This is the bottom of a wheeled grill cart; the frame stands on it and the running gear hangs from it. Positions count from the centre of its top face, x to the right, y to the rear.

- Four legs stand on top, their outer faces at x ±338 and y ±234. M6 screws from above at x ±324, y ±164 and ±204.
- Two braces: M6 screws from above at x ±219, y 218.
- A 10 mm axle runs front to rear at x 317, 30 mm below the top. The wheel hubs begin at y ±235.
- Two castor sockets, 58 mm wide and 40 mm tall, come up from below and are welded to the left end and under the top. Their stems stand at x −319, y ±202.
- Load: 68 kg in all, up to 190 N a wheel.
- Outdoors all year; 20,000 a year.

The legs and the axle set the plan and the depth, so the simplest base is an inverted tray of 676 × 468 mm, folded from one blank of 1 mm DC01 steel and powder coated.

The edges turn down 42 mm. The 10.3 mm axle holes sit 30 mm below the top, which leaves about 7 mm under them. The axle bears on 10 × 1 mm of sheet: 190 N / 10 mm² = 19 N/mm².

The front and rear edges, which carry the axle, turn inwards another 10 mm for stiffness. The ends stay plain, so that the castor sockets can be set flat against the left one from below.

A 1 mm sheet holds only one turn of an M6 thread. The ten screw places are therefore 8.7 mm holes for pressed-in nuts. The corners are left open, so that all the edges fold without the metal meeting.

The part in FreeCAD (millimetres):

```python
"""Base."""

import FreeCAD as App
import Part
from FreeCAD import Vector

WIDTH = 1390
HALF_W, HALF_D = 338, 234  # cart and firebox
BASE_Z = 114
T_FRAME = 1.0
M6_CLINCH = 8.7
BASE_H, BASE_RETURN = 42, 10
LEG_W = 27
LEG_D = 100
LEG_Y = HALF_D - LEG_D / 2
FOOT_X, FOOT_PITCH = 14, 20
LIP_HOLE = 16
PANEL_HOLES = (92, 266)
LIP_X, LIP_Y = HALF_W - LEG_W, HALF_D - LIP_HOLE
BRACE_REACH = PANEL_HOLES[0]
WHEEL_R = 84
AXLE_X = 317
AXLE_D = 10
BOTH = (1, -1)
FOOT_SPOTS = [(s * (HALF_W - FOOT_X), e * LEG_Y + f * FOOT_PITCH) for s in BOTH for e in BOTH for f in BOTH]
BRACE_SPOTS = [(s * (LIP_X - BRACE_REACH), LIP_Y) for s in BOTH]

x, y, low = HALF_W, HALF_D, -BASE_H


def block(half_x, half_y, bottom, top):
    return Part.makeBox(2 * half_x, 2 * half_y, top - bottom, Vector(-half_x, -half_y, bottom))


def round_along_x(box, radius):
    return box.makeFillet(radius, [e for e in box.Edges if e.BoundBox.XLength > 1])


def round_top_along_y(box, radius):
    middle = box.BoundBox.Center.z
    edges = [e for e in box.Edges if e.BoundBox.YLength > 1 and e.BoundBox.ZMin > middle]
    return box.makeFillet(radius, edges)


# top with the front and back walls and their returns
long_x = x - 2 * T_FRAME
long_outer = round_along_x(block(long_x, y, low, 0), 2 * T_FRAME)
long_inner = round_along_x(block(long_x, y - T_FRAME, low + T_FRAME, -T_FRAME), T_FRAME)
opening = block(x, y - BASE_RETURN, low - 2 * T_FRAME, low + 2 * T_FRAME)
long_sheet = long_outer.cut(long_inner).cut(opening)

# top with the side walls
cross_y = y - 2 * T_FRAME
cross_outer = round_top_along_y(block(x, cross_y, low, 0), 2 * T_FRAME)
cross_inner = round_top_along_y(block(x - T_FRAME, cross_y, low, -T_FRAME), T_FRAME)
cross_sheet = cross_outer.cut(cross_inner)

clinch_holes = [
    Part.makeCylinder(M6_CLINCH / 2, 4, Vector(px, py, -2))
    for px, py in FOOT_SPOTS + BRACE_SPOTS
]
axle_hole = Part.makeCylinder(
    (AXLE_D + 0.3) / 2, 2 * WIDTH, Vector(AXLE_X, -WIDTH, WHEEL_R - BASE_Z), Vector(0, 1, 0)
)

base = long_sheet.fuse(cross_sheet).removeSplitter().cut(clinch_holes).cut(axle_hole)

result = base
Part.show(result)
```
